- Holds a drone's folding arm, a 16 mm tube, in its open or its parked position. The user moves it in and out by hand.
- Datum: the tube's axis at the clip; x away from the side where the tube enters, z along the tube toward the motor.
- Plates above and below, inner faces 21 mm apart and centred on the tube, each 1.5 mm thick. Each has 3.2 mm holes at x = 9.5 and 18.5, z = 0, and 2.1 mm locating holes, at least 1 mm deep, at x = 10.5 and 17.5, z = −6.5.
- The arm's pivot is 37 to 43 mm away toward −z; its hinge fitting leaves room to z = −12.
- Hold 0.3 N m of motor torque about the pivot; release at no more than 15 N, pulled 205 mm from it.
- Rotor lift presses the tube toward a plate with 58 N and must not open the clip.
- Damp, sunny outdoor use.
- 24,000 a year.

Two jobs conflict here: the grip must spring, but lift needs a rigid path. I separate them along the tube. Two jaws, 11 mm wide, do the latching. A 1 mm slit parts them from 2 mm prongs that fill the space between tube and plates to 0.05 mm and carry the 58 N.

The jaws leave a 14.4 mm throat, so each spreads 0.8 mm as the tube passes, and they press on the seated tube by 0.25 mm of spring. They taper like leaf springs to spread the bending. A 25° lead-in guides the tube. I estimate release at about 2 N m, or 10 N at the motor; this needs testing.

Acetal springs well and hardly takes up water, so damp leaves the force alone; a black UV-stabilised grade suits the sun. Held sprung by the seated tube, it does relax with time. As moulded, I estimate that the arm stays seated to about 1 N m. If half of the 0.25 mm goes, half of that goes too: 0.5 N m is left, still above the 0.3 N m to be held. Release, at a larger spread, falls only by about a fifth, to some 1.6 N m. If more than 70% of the spring went, the arm would lift off its seat below 0.3 N m, so clips kept sprung in summer heat need testing too. It is moulded in one piece, with pilot holes of 2.4 mm for thread-forming screws and two pegs on each foot. Pockets keep the thick feet from sinking.

The model, in FreeCAD:

```python
"""Arm clip. The tube lies along Z, toward its motor, and snaps in from -X; the plates bear on feet and prongs."""

import math
import FreeCAD as App
import Part
from FreeCAD import Vector

BAY = 21
M3 = 3
EDGE_BREAK = 0.3
PEG_D = 2
PEG_H = 0.8
TUBE_D = 16
DRAFT = 1
CLIP_T, CLIP_FACE = 14, 3.5             # along the tube, and from the screws to the outer face
PRONG_T, PRONG_PLAY, PRONG_SLIT = 2, 0.05, 1
PRONG_FLARE, PRONG_TIP = 5, 1.2
CLIP_PARTING = CLIP_FACE - PRONG_T
THROAT, JAW_PRELOAD = 14.4, 0.25        # the jaws as moulded, and how far the seated tube springs each
JAW_BACK, JAW_HEEL, JAW_BLEND = (2, 10), 9.3, 0.6   # the top of a jaw's curved back, height and blend of its root
LIP_REACH, LIP_IN, LIP_T, LIP_SLOPE = 8, 8, 0.95, 25        # the lead-in
LIP_CORNER = 0.005                      # radius of the lip's inner corners at the parting; it grows with the draft
FOOT_FROM, FOOT_TO = 6.8, 22
CLIP_SCREWS = (9.5, 18.5)               # from the tube's axis
CLIP_PEGS, CLIP_PEG_AT = (10.5, 17.5), -6.5
SCOOP_X, SCOOP_R = 18, 4.5
DIMPLE_R, DIMPLE_W, DIMPLE_WEB, DIMPLE_SPAN = 6.9, 1.6, 3.5, 70
PILOT_D, PILOT_DEPTH = 2.4, 7.2
FOOT_CORE, FOOT_CORE_DEPTH = 3.4, 4     # core-out between the screws
FOOT_POCKET_X, FOOT_POCKET = 15, (11, 2.8, 7.5)     # core-out in each foot's inner face: length, width, depth
SIDES = (1, -1)


def flipped(points):
    return [(x, -y) for x, y in points]


def lines(*points):
    """The segments of a polyline, as pairs of points."""
    return list(zip(points, points[1:]))


def arc(center, radius, start, end):
    """Three points of an arc, with its angles in radians."""
    return [(center[0] + radius * math.cos(a), center[1] + radius * math.sin(a))
            for a in (start, (start + end) / 2, end)]


def outline(half, z, inner=(), outer=()):
    """A closed wire at height z from its half on +Y; inner and outer are points of the arcs that join the halves."""
    other = [flipped(curve[::-1]) for curve in half[::-1]]
    curves = half + [[half[-1][-1], *inner, other[0][0]]] + other + [[other[-1][-1], *outer, half[0][0]]]
    edges = []
    for curve in curves:
        points = [Vector(x, y, z) for x, y in curve]
        shape = Part.LineSegment(*points) if len(points) == 2 else Part.Arc(*points)
        edges.append(shape.toShape())
    return Part.Wire(edges)


def drafted(section, start, end):
    """A solid between two heights; section(z, inset) gives its wires."""
    inset = abs(end - start) * math.tan(math.radians(DRAFT / 2))
    return Part.makeLoft([section(start, 0), section(end, inset)], True, True)


def peg():
    """A locating peg that stands on z = 0, with its lead-in."""
    stud = Part.makeCylinder(PEG_D / 2, 2 * PEG_H, Vector(0, 0, -PEG_H))
    return stud.makeChamfer(EDGE_BREAK, [e for e in stud.Edges if e.BoundBox.ZMin > PEG_H / 2])


def foot_holes():
    """In a clip's foot at z = BAY / 2: two pilot holes with their lead-ins, and the core-out between them."""
    top = BAY / 2
    holes = Part.makeCylinder(FOOT_CORE / 2, FOOT_CORE_DEPTH, Vector(sum(CLIP_SCREWS) / 2, 0, top - FOOT_CORE_DEPTH))
    tools = []
    for x in CLIP_SCREWS:
        tools.append(Part.makeCylinder(PILOT_D / 2, PILOT_DEPTH, Vector(x, 0, top - PILOT_DEPTH)))
        tools.append(Part.makeCone(PILOT_D / 2, M3 / 2, EDGE_BREAK, Vector(x, 0, top - EDGE_BREAK)))
    return holes.multiFuse(tools)


def jaw_slit():
    """Parts the jaws from their prongs."""
    return Part.makeBox(FOOT_FROM + LIP_REACH, 2 * BAY, PRONG_SLIT,
                        Vector(-LIP_REACH, -BAY, CLIP_PARTING - PRONG_SLIT))


def clip_jaws():
    """The body of a clip, below its parting; the jaws taper like leaf springs."""
    inner = TUBE_D / 2
    throat = (-math.sqrt((inner - JAW_PRELOAD) ** 2 - (THROAT / 2) ** 2), THROAT / 2)
    slope = math.radians(LIP_SLOPE)
    ramp = throat[0] - (LIP_IN - THROAT / 2) / math.tan(slope)
    neck, root = (ramp, LIP_IN + LIP_T), (FOOT_FROM, JAW_HEEL)

    # the arc from the seat to the throat, drawn on into the lead-in
    rise = inner - throat[1]
    grip_r = (throat[0] ** 2 + rise ** 2) / (2 * rise)
    grip = (0, inner - grip_r)
    grip_end = math.atan2(throat[1] - grip[1], throat[0]) + math.radians(10)

    # the curved back, its blend into the foot and its corner at the lip
    back = Part.Circle(*[Vector(x, y, 0) for x, y in (neck, JAW_BACK, root)])
    bx, by, back_r = back.Center.x, back.Center.y, back.Radius
    blend_x = FOOT_FROM - JAW_BLEND
    blend = (blend_x, by + math.sqrt((back_r + JAW_BLEND) ** 2 - (blend_x - bx) ** 2))
    corner_y = neck[1] + LIP_CORNER
    corner = (bx - math.sqrt((back_r + LIP_CORNER) ** 2 - (corner_y - by) ** 2), corner_y)
    blend_a = math.atan2(blend[1] - by, blend[0] - bx)
    corner_a = math.atan2(corner[1] - by, corner[0] - bx)

    def body(z, inset):
        scoop = SCOOP_R + inset
        heel = arc(blend, JAW_BLEND + inset, 0, blend_a - math.pi)
        spine = arc((bx, by), back_r - inset, blend_a, corner_a)
        nook = arc(corner, LIP_CORNER + inset, corner_a - math.pi, -math.pi / 2)
        jaw = arc(grip, grip_r + inset, grip_end, math.pi / 2)
        half = lines((SCOOP_X, scoop), (FOOT_TO - inset, scoop), (FOOT_TO - inset, BAY / 2 - inset),
                     (FOOT_FROM + inset, BAY / 2 - inset), heel[0])
        half += [heel, spine, nook]
        half += lines(nook[-1], (inset - LIP_REACH, neck[1] - inset), (inset - LIP_REACH, jaw[0][1]), jaw[0])
        half += [jaw]
        return outline(half, z, [(inner + inset, 0)], [(SCOOP_X - scoop, 0)])

    def lead_in(z, inset):
        center = (ramp - LIP_CORNER * math.tan(slope / 2), LIP_IN - LIP_CORNER)
        bend = arc(center, LIP_CORNER + inset, math.pi / 2, math.pi / 2 - slope)
        x, y = bend[-1]
        tip = (x + 4 * math.cos(slope), y - 4 * math.sin(slope))
        half = lines((-LIP_REACH - 1, LIP_IN + inset), bend[0]) + [bend] + lines(bend[-1], tip)
        return outline(half, z)

    bottom = CLIP_FACE - CLIP_T
    jaws = drafted(body, CLIP_PARTING, bottom)
    return jaws.cut(drafted(lead_in, CLIP_PARTING, bottom))


def dimple(z, inset):
    """An arc-shaped slot around the scoop."""
    end = math.pi - math.radians(DIMPLE_SPAN / 2)
    center = (SCOOP_X + DIMPLE_R * math.cos(end), DIMPLE_R * math.sin(end))
    r = DIMPLE_W / 2 - inset
    middle = SCOOP_X - DIMPLE_R
    return outline([arc(center, r, end, end - math.pi)], z, [(middle + r, 0)], [(middle - r, 0)])


def foot_pocket(z, inset):
    """A straight slot on the X axis."""
    length, width = FOOT_POCKET[:2]
    reach, r = (length - width) / 2, width / 2 - inset
    left, right = FOOT_POCKET_X - reach, FOOT_POCKET_X + reach
    return outline(lines((right, r), (left, r)), z, [(left - r, 0)], [(right + r, 0)])


high, fork = BAY / 2, TUBE_D / 2 + PRONG_PLAY
prong = [(SCOOP_X, SCOOP_R), (FOOT_TO, SCOOP_R), (FOOT_TO, high), (-LIP_REACH, high), (-LIP_REACH, high - PRONG_TIP),
         (PRONG_FLARE - LIP_REACH, fork), (0, fork)]
prongs = Part.Face(outline(lines(*prong), CLIP_PARTING, [(fork, 0)], [(SCOOP_X - SCOOP_R, 0)]))

clip = clip_jaws().cut(jaw_slit())
clip = clip.fuse(prongs.extrude(Vector(0, 0, PRONG_T))).removeSplitter()

for side, face in zip(SIDES, (CLIP_FACE, CLIP_T - CLIP_FACE)):
    clip = clip.cut(drafted(dimple, side * face, side * DIMPLE_WEB / 2))

bottom = CLIP_FACE - CLIP_T
pocket = drafted(foot_pocket, bottom, bottom + FOOT_POCKET[2])
for side in SIDES:
    clip = clip.cut(pocket.translated(Vector(0, side * (high + SCOOP_R) / 2, 0)))

for side in SIDES:
    turn = App.Rotation(Vector(1, 0, 0), -90 * side)
    clip = clip.cut(foot_holes().transformed(App.Placement(Vector(0, 0, 0), turn).toMatrix()))
    for x in CLIP_PEGS:
        place = App.Placement(Vector(x, side * high, CLIP_PEG_AT), turn)
        clip = clip.fuse(peg().transformed(place.toMatrix()))

result = clip.removeSplitter()
Part.show(result)
```
